- One of two shells that enclose a clamp's toggle; the other meets it at a flat joint, depth 0.
- Datum: x along the piston rod, 0 at the arm's pivot; y = 0 on the rod.
- Pivot at y = -30: bush 25 mm outside, depth 8 to 16.
- Rollers, 21.9 mm, depth 4.75 to 14.85, run along y = 0 from x = -24.5 to 44. A hard plate backs them at y = 11, x = -34 to -10.
- Link load on this shell: 7.9 kN, +y on the plate, -y on the pivot.
- Arm feet sweep past at depth 17 for x below 24.5.
- Cylinder butts at x = 97: two M5 screws, y = ±21, depth 17.5.
- Rod cover, round the rod and half in each shell: rim 44.9 mm, x = 92.9 to 96.9; boss 30 mm, back to x = 79.9.
- A 6 mm release plunger passes the nose on y = 0; an adjustable stop meets the crank at x = -24.
- Sensor rail: 12 mm slot at the rear, x = -5 to 81.
- Fixture: M6 on 25 x 35 mm, broad and narrow sides.
- Whole clamp under 2.5 kg; 1,500 a year, tooling repaid in two years.

The shell must carry 7.9 kN between plate and pivot, yet stay inside the arm's feet. I mill it from 7075-T6 and anodise it. I do not expect a die to pay back at this volume, and steel would weigh nearly three times as much.

Every large pocket opens at the joint, so one set-up cuts the track, the plate's seat and the bush seat true to each other. The track is 22 mm wide and 15 mm deep. Its round end stops the rollers. The head's outer face lies at 16.2 to 16.6 mm in three steps, which clears the feet by at least 0.4 mm but leaves only 1.2 mm of wall over the track at the nose. I accept that because the thicker nose ahead of the track shares the load; a proof load must confirm it.

Behind the head the body grows to 24 mm, enough for M6 threads 10 mm deep in the broad side. Two dowels are pressed in here and locate the other shell.

The model, in CadQuery:

```python
"""Lower housing. The joint lies at z = 0, and depth runs toward -z."""

from math import acos, copysign, dist, radians, tan
import cadquery as cq

SHAFT_Y = -30
CRANK = 24
OVER_CENTRE = 0.5           # the rod's travel past dead centre
LEAD_IN = 0.3
CLOSED_X = -CRANK - OVER_CENTRE
CYLINDER_X = 97                                                     # the joint with the housing
CYLINDER_W = 54
BODY_T = 48
TIE_PLACES = [(y, z) for y in (-21, 21) for z in (-17.5, 17.5)]
TIE_THREAD = (5, 0.8, 4.2, 14, 15.5)                                # threads: d, pitch, core, depth, drilled
M5_CLEAR, M5_COUNTERBORE = 5.5, 9
NOSE_X, PAD_X0, PAD_X1, LIP_X = -44.5, 24.5, 64, 104
HEAD_FRONT, HEAD_REAR, PAD_Y, BLOCK_FRONT, BLOCK_REAR = -48, 33, 30, -33, 35
NOSE_FRONT_R, NOSE_REAR_R, CHIN_R = 18, 29, 17
NECK_FRONT, NECK_R = -29.5, 3.2                                     # the corner keeps the cutter's radius
LIP_Y, LIP_TIP = -CYLINDER_W / 2 - 0.3, 0.8                         # the lip clears the extruded side of the cylinder
HOUSING_OUTLINE = [
    (NOSE_X, HEAD_FRONT, NOSE_FRONT_R), (PAD_X0, HEAD_FRONT, CHIN_R), (PAD_X0, -PAD_Y),
    (PAD_X1, -PAD_Y), (PAD_X1, BLOCK_FRONT), (CYLINDER_X, BLOCK_FRONT), (CYLINDER_X, NECK_FRONT, NECK_R),
    (LIP_X, LIP_Y - LIP_TIP), (LIP_X, LIP_Y), (CYLINDER_X, LIP_Y),
    (CYLINDER_X, BLOCK_REAR), (PAD_X1, BLOCK_REAR), (PAD_X1, PAD_Y),
    (PAD_X0, PAD_Y), (PAD_X0, HEAD_REAR), (NOSE_X, HEAD_REAR, NOSE_REAR_R)]
HEAD_STEPS = [(PAD_X0, 16.6), (1, 16.4), (-23, 16.2)]               # each step's x and its face's z
STEP_R, NOSE_CHAMFER = 1, 1
KEY_X, KEY_W, KEY_DEPTH = 49.5, 8, 2.5
MOUNT_ALONG, MOUNT_ACROSS = 25, 35                                  # size 40 clamp mounting pattern, M6
SIDE_HOLES = [(KEY_X + a * MOUNT_ALONG / 2, b * MOUNT_ACROSS / 2) for a in (-1, 1) for b in (-1, 1)]
SIDE_THREAD = (6, 1, 5, 10, 12)
PAD_MID = (PAD_X0 + PAD_X1) / 2
PAD_HOLES_X = [PAD_MID - MOUNT_ALONG / 2, PAD_MID + MOUNT_ALONG / 2]    # front and rear pads
PAD_THREAD = (6, 1, 5, 8, 9.6)
DOWEL_D, DOWEL_L, DOWEL_PILOT = 6, 20, 5.6                          # ISO 2338 dowels in 6 H7
DOWEL_SEATS = {1: (DOWEL_D, 10.6), -1: (5.98, DOWEL_L / 2)}         # diameter and depth: a push fit above, a press fit below
PAD_DOWEL_DEPTH = 8
DOWELS = [(-28.5, 21), (83, -27.5)]
TOP_SCREWS = [(72.5, -24)]
UNDER_SCREWS = [(-37.5, -15), (-12, 24), (86, 29)]
SCREW_SEAT = 10.5
SCREW_THREAD = (5, 0.8, 4.2, 10.8, 12.2)
ROOM_Z, ROOM_X1, ROOM_REAR = 8, 83, 22
ROLLER_D = 22
ROLLER_PLAY = 0.1
TRACK_X0, TRACK_Z = CLOSED_X - (ROLLER_D - ROLLER_PLAY) / 2, 15     # its end is the rod's closed stop
SLOT_X0, SLOT_X1, SLOT_Z = -5, 81, 6
ROOM_OUTLINE = [
    (-36, -41.3, 11), (6, -43.8, 13), (22.5, -24, 4), (64, -24, 5.5), (64, -16, 2), (ROOM_X1, -16, 5.5),
    (ROOM_X1, ROOM_REAR, 5.5), (SLOT_X0 - 1, ROOM_REAR, 5.5), (SLOT_X0 - 1, 8, 1), (-33, 8, 5.5),
    (-33, -15, 6), (-36, -24, 6)]
TRACK_OUTLINE = [(TRACK_X0, -ROLLER_D / 2, ROLLER_D / 2), (ROOM_X1, -ROLLER_D / 2, 5.5),
                 (ROOM_X1, ROLLER_D / 2, 5.5), (TRACK_X0, ROLLER_D / 2, ROLLER_D / 2)]
RELIEF_Z = 20
RELIEF_OUTLINE = [(55, -12.5, 5.5), (ROOM_X1, -12.5, 5.5), (ROOM_X1, 12.5, 5.5), (55, 12.5, 5.5)]
PLATE_X = -22
PLATE_FACE_L = 18
PLATE_L = 24
PLATE_T = 6
PLATE_STEP = 1.5
PLATE_CORNER_R, PLATE_ROOT_R = 2.1, 0.5
BUSH_OD = 25
STOP_Z = -4.9
STOP_THREAD = (6, 1, 5, 8.5, 10)
PLUNGER_D = 6
PLUNGER_WALL_X = -37.5
PLUNGER_POCKET = [(PLUNGER_WALL_X, -9.7, 3.5), (CLOSED_X, -9.7, 3.5), (CLOSED_X, 9.7, 3.5), (PLUNGER_WALL_X, 9.7, 3.5)]
PLUNGER_HEAD_D = 10
PLUNGER_HEAD_T = 2
COVER_T = 4
BOSS_D = 30
COVER_L = 17
COVER_SEAT_D, COVER_SINK = 45.1, 0.1                                # the cylinder seats on the housing alone; O-ring and air press the cover home
RAIL_TOP = PAD_Y - 0.2
RAIL_T = 2.3
RAIL_HOOK = 2                                                       # the strip's tip slides into a notch, which sets the sensors' gap
HOOK_Y, HOOK_W = RAIL_TOP - RAIL_T / 2, 2.5                         # the notch
WEB_Y = 15.5
CASSETTE_SCREWS = [(93, 15), (93, -4)]
CASSETTE_THREAD = (4, 0.7, 3.3, 8.1, 9.3)


def rounded(corners):
    """A closed outline from corners (x, y) or (x, y, fillet): nodes (x, y, r), each reached by a line (r = 0) or an arc (r > 0 turns left)."""
    nodes = []
    for k, corner in enumerate(corners):
        here, r = cq.Vector(*corner[:2]), corner[2] if len(corner) > 2 else 0
        back, on = ((cq.Vector(*corners[i % len(corners)][:2]) - here).normalized() for i in (k - 1, k + 1))
        reach = r / tan(acos(back.dot(on)) / 2) if r else 0
        for point, radius in ((here + back * reach, 0), (here + on * reach, copysign(r, on.cross(back).z))):
            if not nodes or dist(nodes[-1][:2], (point.x, point.y)) > 1e-6:
                nodes.append((point.x, point.y, radius))
    return nodes


def outline(corners, plane="XY", z=0):
    """The closed wire of such an outline, ready to extrude."""
    nodes = rounded(corners)
    rim = cq.Workplane(plane, origin=(0, 0, z)).moveTo(*nodes[0][:2])
    for x, y, r in nodes[1:]:
        rim = rim.radiusArc((x, y), -r) if r else rim.lineTo(x, y)
    return rim.close()


def oblong(x0, y0, x1, y1, r=0):
    return [(x0, y0, r), (x1, y0, r), (x1, y1, r), (x0, y1, r)]


def bore(body, places, way, d, depth, point=False, lead_in=0):
    """Cuts holes from their mouths along way, with a flat floor or a 118 degree drill point."""
    r = d / 2
    mouth = [(0, r + lead_in), (lead_in, r)] if lead_in else [(0, r)]
    profile = [(0, 0), *mouth, (depth, r), (depth + (r / tan(radians(59)) if point else 0), 0)]
    across = way[1:] + way[:1]
    for place in places:
        plane = cq.Plane(place, way, across)    # local x runs down the hole
        body = body.cut(cq.Workplane(plane).polyline(profile).close().revolve(360, (0, 0), (1, 0)))
    return body


def tap(body, places, way, thread, point=True, lead_in=0):
    d, _, core, depth, drilled = thread
    body = bore(body, places, way, core, drilled, point)
    return bore(body, places, way, d, depth, lead_in=lead_in)


def plate_pocket():
    """The T-shaped seat of the support plate, open toward the roller track."""
    face, back = ROLLER_D / 2, ROLLER_D / 2 + PLATE_T
    right = [(PLATE_FACE_L / 2 + 0.05, face - 5, PLATE_CORNER_R), (PLATE_FACE_L / 2 + 0.05, face + PLATE_STEP - 0.05, 2 * PLATE_ROOT_R),
             (PLATE_L / 2 + PLATE_CORNER_R, face + PLATE_STEP - 0.05, PLATE_CORNER_R), (PLATE_L / 2 + PLATE_CORNER_R, back, PLATE_CORNER_R)]
    return [(PLATE_X + x, y, r) for x, y, r in right] + [(PLATE_X - x, y, r) for x, y, r in reversed(right)]


def chamfer_line(flare=8):
    """The nose's outline, leaving the head at a slight angle so that its chamfer runs out."""
    rise, span = tan(radians(flare)), -NOSE_X
    front = HEAD_FRONT + NOSE_FRONT_R * (1 - tan(radians(45 - flare / 2)))
    rear = HEAD_REAR - NOSE_REAR_R * (1 - tan(radians(45 - flare / 2)))
    return [(0, rear + span * rise), (NOSE_X, rear, NOSE_REAR_R), (NOSE_X, front, NOSE_FRONT_R), (0, front - span * rise)]


side = -1

out, into, face = (0, 0, side), (0, 0, -side), side * BODY_T / 2
rim = HEAD_STEPS[-1][1] - NOSE_CHAMFER
keep = outline(chamfer_line()).extrude(side * (rim + 3)).faces("<Z").edges().chamfer(3)
nose_edge = outline(oblong(NOSE_X - 1, HEAD_FRONT - 1, -4, HEAD_REAR + 1), z=side * rim).extrude(side * 2).cut(keep)

half = outline(HOUSING_OUTLINE).extrude(face)
# The head is thinned to pass between the arm's legs.
for x, z in HEAD_STEPS:
    half = half.cut(outline(oblong(2 * NOSE_X, side * z, x, side * BODY_T, STEP_R), "XZ").extrude(2 * PAD_Y, both=True))
half = half.cut(nose_edge)
# Side mounting face
key = oblong(KEY_X - KEY_W / 2, -BLOCK_REAR, KEY_X + KEY_W / 2, BLOCK_REAR)
half = half.cut(outline(key, z=face).extrude(-side * KEY_DEPTH))
half = tap(half, [(x, y, face) for x, y in SIDE_HOLES], into, SIDE_THREAD, lead_in=LEAD_IN)
# Front and rear mounting pads
for way in (-1, 1):
    z = side * MOUNT_ACROSS / 2
    half = tap(half, [(x, -way * PAD_Y, z) for x in PAD_HOLES_X], (0, way, 0), PAD_THREAD, lead_in=LEAD_IN)
    half = bore(half, [(PAD_MID, -way * PAD_Y, z)], (0, way, 0), DOWEL_PILOT, PAD_DOWEL_DEPTH + 1, point=True)
    half = bore(half, [(PAD_MID, -way * PAD_Y, z)], (0, way, 0), DOWEL_D, PAD_DOWEL_DEPTH, lead_in=LEAD_IN)
# Room for the toggle, roller track, plate seat and cassette slot
slot = oblong(SLOT_X0, WEB_Y - 1, SLOT_X1, BLOCK_REAR + 1)
end, r = SLOT_X0 - RAIL_HOOK - HOOK_W / 2, HOOK_W / 2
hook = [(0, HOOK_Y + r), (end, HOOK_Y + r, r), (end, HOOK_Y - r, r), (0, HOOK_Y - r)]
for corners, depth in ((ROOM_OUTLINE, ROOM_Z), (PLUNGER_POCKET, ROOM_Z), (TRACK_OUTLINE, TRACK_Z),
                       (RELIEF_OUTLINE, RELIEF_Z), (plate_pocket(), TRACK_Z), (slot, SLOT_Z), (hook, SLOT_Z)):
    half = half.cut(outline(corners).extrude(side * depth))
half = bore(half, [(0, SHAFT_Y, side * ROOM_Z)], out, BUSH_OD, BODY_T, lead_in=LEAD_IN)
# Seats of the rod-end cover and the plunger
half = bore(half, [(CYLINDER_X, 0, 0)], (-1, 0, 0), COVER_SEAT_D, COVER_T + COVER_SINK)
half = bore(half, [(CYLINDER_X, 0, 0)], (-1, 0, 0), BOSS_D + 0.4, COVER_L + 4)
half = bore(half, [(NOSE_X, 0, 0)], (1, 0, 0), PLUNGER_D, PLUNGER_WALL_X - NOSE_X + 1)
half = bore(half, [(NOSE_X, 0, 0)], (1, 0, 0), PLUNGER_HEAD_D + 0.5, PLUNGER_HEAD_T)
# Screws and dowels
half = tap(half, [(CYLINDER_X, y, z) for y, z in TIE_PLACES if z * side > 0], (-1, 0, 0), TIE_THREAD)
half = tap(half, [(x, BLOCK_REAR, z) for x, z in CASSETTE_SCREWS if z * side > 0], (0, -1, 0), CASSETTE_THREAD)
half = tap(half, [(x, y, 0) for x, y in TOP_SCREWS], out, SCREW_THREAD)
half = bore(half, [(x, y, 0) for x, y in UNDER_SCREWS], out, M5_CLEAR, BODY_T)
half = bore(half, [(x, y, side * SCREW_SEAT) for x, y in UNDER_SCREWS], out, M5_COUNTERBORE, BODY_T)
half = bore(half, [(x, y, 0) for x, y in DOWELS], out, DOWEL_PILOT, BODY_T)
half = bore(half, [(x, y, 0) for x, y in DOWELS], out, *DOWEL_SEATS[side], lead_in=LEAD_IN)
half = tap(half, [(-CRANK, HEAD_FRONT, STOP_Z)], (0, 1, 0), STOP_THREAD)

result = half
```
